A welding torch must return to the same place in its robot mount after every change. This peg keys the two together. Distances are outward from the torch's axis.

- It sits in three bores of 10 mm in line: in the torch's live brass body, from 5 to 10 mm; through its insulating handle, from 10 to 12 mm; and in the robot's aluminium stem, from 12 to 20.5 mm.
- A knock twists the torch with 20 N m. The peg must hold this alone if the clamp is loose.
- No current may pass from body to stem.
- It is fitted and drawn by hand.
- Yearly need: 1,500.

A steel dowel would do the keying, but it would join the live body to the robot. The peg is therefore turned from phenolic laminate rod.

The worst shear is where body and handle meet, 10 mm from the axis: 20 / 0.010 = 2 kN. Over the 78 mm² of a 10 mm peg that is about 26 MPa, which the laminate bears.

At 9.98 mm diameter it slides into its bores by hand with hardly any play, and the torch comes back to its place. A length of 15 mm fills the body's bore and reaches 8 mm into the stem, with 0.5 mm left at the end, so that the peg never holds the clamp open. Both ends are chamfered to find the holes.

The model, in FreeCAD:

```python
"""Gun peg. z runs outward from its inner end, which lies 5 mm from the torch's axis."""

import FreeCAD as App
import Part
from FreeCAD import Vector

LEAD = 0.4  # lead-in chamfer
SNUG = 0.02
PEG_D = 10
PEG_LEN = 15

r = (PEG_D - SNUG) / 2
profile = Part.makePolygon([
    Vector(0, 0, 0),
    Vector(r - LEAD, 0, 0),
    Vector(r, 0, LEAD),
    Vector(r, 0, PEG_LEN - LEAD),
    Vector(r - LEAD, 0, PEG_LEN),
    Vector(0, 0, PEG_LEN),
    Vector(0, 0, 0),
])
peg = Part.Face(profile).revolve(Vector(0, 0, 0), Vector(0, 0, 1), 360)

result = peg
Part.show(result)
```
